The top of a laser module is open above its 12 V driver board. Design the lid that keeps fingers and scraps off the board; users see it from above.

Datum: the module's axis, and the hood's rim as z = 0. The hood has a recess 40.4 mm square, with 2 mm corner radii, 2.5 mm deep. Four hexagon pillars, 5 mm across flats and threaded M3, stand at (±16, ±16) with their tops at z = -2. They also clamp the parts below and must not be disturbed when the lid comes off. A plug at (-14, 0) comes up from the board to z = 0, and is pulled out upward by hand with the lid in place. Its socket measures 5.8 mm in x and 9.9 mm in y and ends at z = -3.

Loads are a fingertip at most. The air is warm and smoky. We need 4,000 a year.

Nothing here needs a formed shape, so I cut the lid flat from sheet by laser, which costs no tool. Acrylic cuts with a clean edge, insulates above a live board, and in a tinted grade looks finished without paint.

At 2 mm thick it lies on the four pillars with its top level with the hood's rim. The recess is 2.5 mm deep, so 0.5 mm stays free under the lid's edge. It therefore rests on the pillars alone and can't rock on the hood. It measures 40.1 mm square, which leaves 0.15 mm on each side.

Four 3.4 mm holes take M3 screws into the pillars. They hold only the lid, so removing it leaves the stack below clamped. The opening for the plug is 6.5 x 11 mm with 1 mm corners, a little larger than the socket, so the plug passes freely. It leaves a strip of 2.8 mm to the edge, enough for a lid that carries nothing.

The part in build123d (millimetres):

```python
"""Top plate. Its underside is z = 0 here, which is z = -2 from the hood's rim."""

from build123d import *

CLEAR = {2: 2.4, 3: 3.4, 4: 4.5, 5: 5.5}
FAN_PITCH = 32
STACK_HOLES = [(x * FAN_PITCH / 2, y * FAN_PITCH / 2) for x in (-1, 1) for y in (-1, 1)]
TOP_T = 2
TOP_W = 40.1
TOP_R = 2
LASER_SOCKET = (-14, 0)

with BuildPart() as plate:
    with BuildSketch():
        RectangleRounded(TOP_W, TOP_W, TOP_R)
        with Locations(*STACK_HOLES):
            Circle(CLEAR[3] / 2, mode=Mode.SUBTRACT)
        with Locations(LASER_SOCKET):
            RectangleRounded(6.5, 11, 1, mode=Mode.SUBTRACT)
    extrude(amount=TOP_T)

result = plate.part
```
